A litter bin is a bent sheet trough that needs an end plate on each side, 80 a year in all. From the trough's lower front corner, x to the rear and z up, its profile is 199 mm long, 108 high in front and 205 behind, with outside corner radii of 40 in front and 6 behind. A moving sieve frame swings in the plate's plane within x 0 to 22, above z 120. The bin slides out on guides whose side walls stand 3 mm outside the trough's end. It is carried by hand by its two ends, with 15 kg of wet litter and 2.3 kg of its own. Rubber edge trim is pushed over the cut edge of each grip, and takes 3 mm off the opening all round. A steel sensor flag is fixed by two M4 screws 36 mm apart, centred at (163, 127). Salt water and sand are always present.

The guides allow 3 mm outside the trough, so the plate is 2 mm thick and 1 mm stays free for sliding. It is 5052-H32, laser-cut and welded over the end of the trough, whose profile and corner radii it follows.

The top edge is stepped. For the first 30 mm it stays at the front brim's 108 mm, below the swinging sieve frame and with 8 mm to spare behind it. Then it rises to the full 205 mm, which keeps heaped litter in up to z 152, where the grip slot begins. The free top corner at (30, 205) lies 17 mm in front of the slot, where a square corner could cut a hand, so it has a radius of 10 mm.

The plate is also the handle. A slot of 110 x 34 mm, of which the trim leaves 104 x 28 mm, takes four fingers. It is centred at x 102, over the middle of the load, so the bin hangs level. Each hand lifts about 17.3 x 9.81 / 2 = 85 N, and 19 mm of sheet above the slot carries it. The plate's free edges are broken by 0.3 mm, which isn't drawn. The two flag holes are 4.5 mm and are cut in every plate, so one drawing serves both ends.

The model, in build123d:

```python
"""Bin end, drawn flat from the trough's lower front corner: y is the brief's z, and the thickness runs along z."""

from build123d import *

SKIN = 3
THIN = 2
BEND_R = 4  # inside radius of plain bends
CLEAR = {3: 3.4, 4: 4.5, 5: 5.5, 6: 6.6, 8: 9, 10: 11, 12: 12.5}  # clearance holes
FOOT_X = 705
SKID = (135, 404, 8)
GUIDE_LEDGE = (19, 12)
BIN_END = 908
BIN_FRONT = 131
BIN_TOP = 228
BIN_R = 38
GRIP_SLOT = (110, 34)
GRIP_AT = (102, 192)
BIN_END_STEP = 30
BIN_END_R = 10  # on the free top corner, which is near the hand
BIN_SWITCH_AT = (872, 150)
FLAG_SCREWS = 36
PAN_X, PAN_Z = FOOT_X + 1, SKID[2] + SKIN
BIN_Z = PAN_Z + GUIDE_LEDGE[1]
BIN_L = BIN_END - PAN_X - SKIN
BIN = [(0, BIN_FRONT - BIN_Z), (0, 0), (BIN_L, 0), (BIN_L, BIN_TOP - BIN_Z)], [BIN_R, BEND_R], THIN
CUT = Mode.SUBTRACT
FLAG_AT = BIN_SWITCH_AT[0] - PAN_X - SKIN, BIN_SWITCH_AT[1] - BIN_Z

front, rear = BIN[0][0], BIN[0][-1]
with BuildPart() as end:
    with BuildSketch() as outline:
        Polygon(*BIN[0], (BIN_END_STEP, rear[1]), (BIN_END_STEP, front[1]), align=None)
        for corner, radius in zip(BIN[0][1:3], BIN[1]):
            fillet(outline.vertices().sort_by_distance((*corner, 0))[0], radius + THIN)
        fillet(outline.vertices().sort_by_distance((BIN_END_STEP, rear[1], 0))[0], BIN_END_R)
        with Locations((GRIP_AT[0], GRIP_AT[1] - BIN_Z)):
            SlotOverall(*GRIP_SLOT, mode=CUT)
        with Locations(FLAG_AT), GridLocations(FLAG_SCREWS, 0, 2, 1):
            Circle(CLEAR[4] / 2, mode=CUT)
    extrude(amount=THIN)

result = end.part
```
